This piece closes the gear train on a swinging wheel arm. Datum: pivot, arm dropped; x forward, y up, h outboard from the wheel's inboard face, in mm.

- Gear case outline: arcs of radius 15.7 round the axle (−71.6/−20.5), 14.1 round −63.7/−5.7, 16 round −47.5/−1.4, 9.5 round −16.3/2.4, 13 round the motor (−20/7.5). Hollows of 10 round −46.3/−28.6 and −30.2/−22.5. Walls 1.9; joint h 26.5, falling along the raised arm from 30 behind the pivot to 23.2 at the pivot; on its inner side a tongue 0.9 thick stands 1 high.
- Axle bush 8 × 4, from h 30, loaded to 45 N. A punch must reach the axle's end at h 34.4.
- Gear pins 2, at −31.7/5, −47.5/−1.4, −63.7/−5.7; ends h 33.6, 34.8, 31. Their gears reach h 32.2, 32.2, 29.1.
- The motor's pinion ends at h 27.2 and must not creep off.
- Screws 2.2 × 8 at −79.3/−6.5, −54.8/−18, −30.5/−7.6, −18.5/−0.8, −38.5/16.2, into case bosses 5 wide with tops at h 28, 30, 30.6, 27, 28.
- With the arm raised 24°, a curved wall stands at h 25 beside the pivot, 34.9 at 22 behind it and 39 at 38 behind.

Dusty floors; 500,000 a year.

The curved wall outside sets the face: flat at h 37 toward the axle, then falling in an arc toward 24.3 beside the pivot. It is injection moulded in ABS with a 1.3 mm face, parted along the joint. A stepped lip overlaps the case there, which lengthens the path for dust.

The bush is pressed into a boss on the inside. Its seat is straight for 2.8 mm, so 45 N gives 45/(8 × 2.8) = 2 MPa. A 5 mm hole over the axle lets the punch through. Left open it would let floor dust onto the bush, so a 10 mm disc of adhesive aluminium foil, 0.1 mm thick, closes it once the punch is out. The disc sticks on a ring 2.5 mm wide. The face's bevel below the axle starts across the middle of the hole, and soft foil keeps the fold there.

The gear pins' ends sit in blind 2.05 mm bores with at least 0.2 mm of end room, so the cover steadies them without clamping them. A ring 0.5 mm beyond the pinion stops it creeping off its shaft. Five counterbores, about 3 to 7 mm deep, sink the screw heads below the face; each seat lies 2 mm above its boss on the case.

The part in build123d (millimetres):

```python
"""Gear cover."""

import math
from functools import cache
from build123d import *

ARM_LENGTH = 74.5
ARM_DROP = 16  # degrees below the pivot, on the lower stop
ARM_TRAVEL = 24
DRAFT = 0.75
LEAD = 0.3  # lead-in chamfers
TAP_CLEAR_D = 2.4
TAP_BOSS_D = 5
END_PLAY = 0.2
MOTOR_AT = (-20, 7.5)
MOTOR_SHAFT_D = 2.3
STAGES = [(0.5, 12, 36, 0.3), (0.5, 15, 53, 0.2), (0.7, 16, 32, 0.15), (0.7, 12, 36, 0.3)]
FIRST_GEAR_ANGLE, THIRD_GEAR_ANGLE = 192, 62  # seen from the motor and from the axle
PINION_H = (23, 27.2)
GEAR_H = [((23.5, 26.5), (26.5, 32.2)), ((29.7, 32.2), (25.5, 29.7)), ((25.8, 29.1), (19.7, 25.8))]  # wheel, pinion
PIN_D = 2
PIN_BOSS_D = 4.6
PIN_L, PIN_FEET_H = 13.8, (19.8, 21, 17.2)  # needle rollers to DIN 5402-3, which are never longer than this
CASE_WALL, COVER_WALL, TONGUE = 1.9, 1.3, 0.9
FLOOR_H = 19.5
JOINT_H = 26.5
FACE_H = 37
JOINT_RAMP = [(-30, JOINT_H), (0, 23.2)]  # along the raised arm
FACE_ARC = [(-38, FACE_H), (-22, 33.7), (0, 24.3)]  # along the raised arm: it follows the outer wall
BOSS_R, MIDDLE_R, UPPER_R, HEAD_R = 15.7, 16, 14.1, 13
NOSE_AT, NOSE_R = (-16.3, 2.4), 9.5
WAISTS = [((-46.3, -28.6), 10), ((-30.2, -22.5), 10)]
FACET_SLOPE, FACET_TURN = 17, 3
RELIEF_AT, RELIEF_DEPTH = (-46.6, -13.6), 1.3
COVER_SCREWS = [(-79.3, -6.5, 30), (-54.8, -18, 32), (-30.5, -7.6, 32.6), (-18.5, -0.8, 29), (-38.5, 16.2, 30)]
COVER_SEAT, COUNTERBORE_D, COVER_HOLE_D = 2, 4.9, 5
OUTER_BUSH, OUTER_BUSH_H = (4, 8, 4), 30
BUSH_PRESS, BUSH_GRIP = 0.08, 2.8  # a seat is straight for this length, and drafted beyond
LOW = (Align.CENTER, Align.CENTER, Align.MIN)


def polar(radius, angle, centre=(0, 0)):
    return centre[0] + radius * math.cos(math.radians(angle)), centre[1] + radius * math.sin(math.radians(angle))


def bearing(start, end):
    return math.degrees(math.atan2(end[1] - start[1], end[0] - start[0]))


def apex(a, side_a, b, side_b):
    """The corner of a triangle on a and b that lies to the right of that line."""
    base = math.dist(a, b)
    return polar(side_a, bearing(a, b) - math.degrees(math.acos((side_a**2 + base**2 - side_b**2) / (2 * side_a * base))), a)


AXLE_AT = polar(ARM_LENGTH, 180 + ARM_DROP)
CENTRES = [module * (pinion + wheel) / 2 for module, pinion, wheel, _ in STAGES]
FIRST_AT = polar(CENTRES[0], FIRST_GEAR_ANGLE, MOTOR_AT)
THIRD_AT = polar(CENTRES[3], THIRD_GEAR_ANGLE, AXLE_AT)
SECOND_AT = apex(THIRD_AT, CENTRES[2], FIRST_AT, CENTRES[1])
GEARS_AT = [FIRST_AT, SECOND_AT, THIRD_AT]


def prism(outline, base, end, draft=DRAFT, true_at=None):
    """The outline extruded from base to end. Its sides lean in toward end, or out if the draft is negative."""
    neutral = Plane((0, 0, base if true_at is None else true_at), z_dir=(0, 0, end - base))
    solid = Solid.extrude(outline.face().moved(Location((0, 0, base))), (0, 0, end - base))
    return solid.draft([f for f in solid.faces() if abs(f.normal_at().Z) < 0.01], neutral, draft)


def post(at, d, base, end, draft=DRAFT):
    """A round boss or core pin of diameter d at its base."""
    plane = Plane((at[0], at[1], base), x_dir=(1, 0, 0), z_dir=(0, 0, end - base))
    length = abs(end - base)
    if not draft:
        return Solid.make_cylinder(d / 2, length, plane)
    return Solid.make_cone(d / 2, d / 2 - length * math.tan(math.radians(draft)), length, plane)


def lead_in(at, d, mouth, way):
    """The chamfer at the mouth of a bore that runs up (way 1) or down (-1) from there."""
    return post(at, d + 2 * LEAD, mouth, mouth + way * 1.5 * LEAD, 45)


def oblong(x0, x1, y0, y1, grow=0):
    with BuildSketch() as outline:
        with Locations(((x0 + x1) / 2, (y0 + y1) / 2)):
            Rectangle(abs(x1 - x0) + 2 * grow, abs(y1 - y0) + 2 * grow)
    return outline.sketch


def shape(points, grow=0):
    with BuildSketch() as outline:
        Polygon(*points, align=None)
        if grow:
            offset(amount=grow, kind=Kind.INTERSECTION)
    return outline.sketch


def belt(circles, inset=0):
    """The outline that runs anticlockwise round circles (centre, radius); a negative radius is a hollow."""
    circles = [(centre, radius - inset) for centre, radius in circles]
    pairs = list(zip(circles, circles[1:] + circles[:1]))
    normals = [bearing(a, b) - math.degrees(math.acos((ra - rb) / math.dist(a, b))) for (a, ra), (b, rb) in pairs]
    with BuildSketch() as outline:
        with BuildLine():
            for ((a, ra), (b, rb)), before, after in zip(pairs, normals[-1:] + normals, normals):
                sweep = (after - before) % 360 if ra > 0 else -((before - after) % 360)
                ThreePointArc(polar(ra, before, a), polar(ra, before + sweep / 2, a), polar(ra, after, a))
                Line(polar(ra, after, a), polar(rb, after, b))
        make_face()
    return outline.sketch


def across(outline, y0, y1):
    """A side view (x, z) extruded from y0 to y1."""
    return Solid.extrude(outline.face().moved(Plane.XZ.offset(-y0).location), (0, y1 - y0, 0))


def turned(profile):
    """A body of revolution about z through points (radius, height)."""
    with BuildPart() as body:
        with BuildSketch(Plane.XZ):
            Polygon(*profile, align=None)
        revolve(axis=Axis.Z)
    return body.part


def gearbox(inset=0):
    """Outline of the gearbox, round its wheels."""
    (rear_waist, rear_r), (front_waist, front_r) = WAISTS
    return belt([(AXLE_AT, BOSS_R), (rear_waist, -rear_r), (SECOND_AT, MIDDLE_R), (front_waist, -front_r), (NOSE_AT, NOSE_R),
                 (MOTOR_AT, HEAD_R), (SECOND_AT, MIDDLE_R), (THIRD_AT, UPPER_R)], inset)


def along_raised_arm(side):
    """A top view (x, height) of the raised arm, extruded through the arm."""
    return across(side, -60, 60).rotate(Axis.Z, ARM_TRAVEL)


def below_joint(rise=0):
    (x0, h0), (x1, h1) = JOINT_RAMP
    return along_raised_arm(shape([(-130, 0), (x1, 0), (x1, h1 + rise), (x0, h0 + rise), (-130, h0 + rise)]))


def below_face(inset=0):
    """All that lies under the cover's face: flat, then curved to the front, and bevelled below the axle."""
    arc = [(x, h - inset) for x, h in FACE_ARC]
    with BuildSketch() as top_view:
        with BuildLine():
            ThreePointArc(*arc)
            Polyline(arc[2], (arc[2][0], 0), (-130, 0), (-130, arc[0][1]), arc[0])
        make_face()
    with BuildPart() as body:
        add(along_raised_arm(top_view.sketch))
        with Locations(Location((*AXLE_AT, FACE_H - inset), (0, 0, FACET_TURN)) * Rotation(FACET_SLOPE, 0, 0)):
            Box(60, 60, 20, align=LOW, mode=Mode.SUBTRACT)
        x, y = RELIEF_AT
        add(prism(oblong(x, x + 20, y - 12, y, inset), FACE_H - RELIEF_DEPTH - inset, FACE_H + 1, -DRAFT), mode=Mode.SUBTRACT)
    return body.part


@cache
def cover_skin():
    with BuildPart() as skin:
        add(prism(gearbox(), FLOOR_H, FACE_H))
        add(below_face(), mode=Mode.INTERSECT)
        for *at, seat_h in COVER_SCREWS:
            add(post(at, TAP_BOSS_D + 0.1, FLOOR_H, seat_h, 0.5))
        add([post(at, COUNTERBORE_D, seat_h, FACE_H + 1, -DRAFT) for *at, seat_h in COVER_SCREWS], mode=Mode.SUBTRACT)
    return skin.part


bush_d = OUTER_BUSH[1] - BUSH_PRESS
with BuildPart() as room:
    add(prism(gearbox(CASE_WALL), FLOOR_H, FACE_H, true_at=JOINT_H))
    add(below_face(COVER_WALL), mode=Mode.INTERSECT)
    add(prism(gearbox(CASE_WALL - TONGUE - 0.1), FLOOR_H, JOINT_H + 2, true_at=JOINT_H) & below_joint(1.2))
    add(post(AXLE_AT, OUTER_BUSH[1] + 2.8, OUTER_BUSH_H, FACE_H, -DRAFT), mode=Mode.SUBTRACT)
    for at, (wheel, pinion) in zip(GEARS_AT, GEAR_H):
        add(post(at, PIN_BOSS_D, max(wheel[1], pinion[1]) + END_PLAY, FACE_H, -DRAFT), mode=Mode.SUBTRACT)
    keeper_h = PINION_H[1] + 0.5  # a ring that keeps the pinion on its shaft
    add(post(MOTOR_AT, PIN_BOSS_D + 0.6, keeper_h, FACE_H, -DRAFT).cut(post(MOTOR_AT, MOTOR_SHAFT_D + 0.9, keeper_h, FACE_H)), mode=Mode.SUBTRACT)
    for *at, seat_h in COVER_SCREWS:
        add(post(at, COUNTERBORE_D + 2, seat_h - COVER_SEAT, FACE_H, -DRAFT), mode=Mode.SUBTRACT)
with BuildPart() as cover:
    add(cover_skin())
    add(room.part, mode=Mode.SUBTRACT)
    add(below_joint(), mode=Mode.SUBTRACT)
    for *at, seat_h in COVER_SCREWS:
        add(post(at, TAP_BOSS_D + 0.1, seat_h - COVER_SEAT, FLOOR_H, -0.5), mode=Mode.SUBTRACT)
        add(post(at, TAP_CLEAR_D, seat_h - COVER_SEAT, seat_h, 0), mode=Mode.SUBTRACT)
    floor_h = OUTER_BUSH_H + OUTER_BUSH[2]
    seat = [(0, OUTER_BUSH_H), (bush_d / 2 + LEAD, OUTER_BUSH_H), (bush_d / 2, floor_h - BUSH_GRIP), (bush_d / 2, floor_h), (0, floor_h)]
    add(turned(seat).moved(Location(AXLE_AT)), mode=Mode.SUBTRACT)
    add(post(AXLE_AT, COVER_HOLE_D, FACE_H, OUTER_BUSH_H, 1), mode=Mode.SUBTRACT)  # for the punch; a 10 mm foil disc closes it afterwards
    for at, foot, (wheel, pinion) in zip(GEARS_AT, PIN_FEET_H, GEAR_H):
        mouth = max(wheel[1], pinion[1]) + END_PLAY
        add(post(at, PIN_D + 0.05, mouth, foot + PIN_L + END_PLAY, 0), mode=Mode.SUBTRACT)
        add(lead_in(at, PIN_D + 0.05, mouth, 1), mode=Mode.SUBTRACT)

result = cover.part
```
